- Presses an AA cell against its opposite terminal and carries its current (up to 40 mA). Two per holder, 40,000 a year.
- Datum: the plane the spring stands on, square to the cell's axis.
- A tubular rivet on that axis holds it: 3 mm barrel, 5.5 mm head, with 0.6 mm free under the head.
- The cell's flat end stands 3.9 mm from the datum with the longest cell and 5.2 mm with the shortest.
- Force on the cell: 3 to 10 N over that range.
- A switch blade passes 4.5 mm from the axis, so nothing may reach further out on that side.
- Cells are changed by children, who may push hard. Dry indoor use, no corrosion on the contact face.

Only 1.3 mm separates the longest cell from the shortest, so a long soft spring keeps the force nearly even. Stainless spring wire needs no plating and is coiled in one run.

The wire is 0.6 mm, which just fits under the rivet's head. It starts as an eye with a 3.3 mm opening, 4.5 mm outside: it passes the barrel and is trapped by the head. It then widens to a centreline radius of 4.15 mm, or 4.45 mm outside, just inside the blade's path.

From there three and a half turns rise 3 mm each and narrow to 3.25 mm, ending in three quarters of a flat turn for the cell. The free height is 11.1 mm. At about 0.79 N/mm that gives 0.79 × 7.2 = 5.7 N for the longest cell and 4.7 N for the shortest. Even five wires stacked solid are 3.0 mm high, so the longest cell never bottoms it.

CAD program (FreeCAD, mm):

```python
"""Spring."""

import math

import FreeCAD as App
import Part
from FreeCAD import Vector

WIRE, EYE_R, COIL_R, TOP_R, COIL_PITCH, COIL_HALVES = 0.6, 1.95, 4.15, 3.25, 3, 7


def coils():
    """The spring from its eye to its tip, as arcs of (degrees, radius, pitch)."""
    step = (COIL_R - TOP_R) / COIL_HALVES
    return [(90, EYE_R, 0), (180, EYE_R, 0), (180, (EYE_R + COIL_R) / 2, 0), (180, COIL_R, 0),
            *[(180, COIL_R - (k + 0.5) * step, COIL_PITCH) for k in range(COIL_HALVES)], (180, TOP_R, 0), (90, TOP_R, 0)]


def polar(r, degrees, z=0):
    a = math.radians(degrees)
    return Vector(r * math.cos(a), r * math.sin(a), z)


points, angle = [Vector(0, EYE_R, WIRE / 2)], 90
for turn, r, pitch in coils():
    centre = points[-1] - polar(r, angle)
    points += [centre + polar(r, angle + a, pitch * a / 360) for a in range(30, turn + 1, 30)]
    angle += turn

curve = Part.BSplineCurve()
curve.interpolate(points)
path = curve.toShape()
start = Part.makeCircle(WIRE / 2, points[0], path.tangentAt(path.FirstParameter))
result = Part.Wire([path]).makePipeShell([Part.Wire([start])], True, False)
Part.show(result)
```
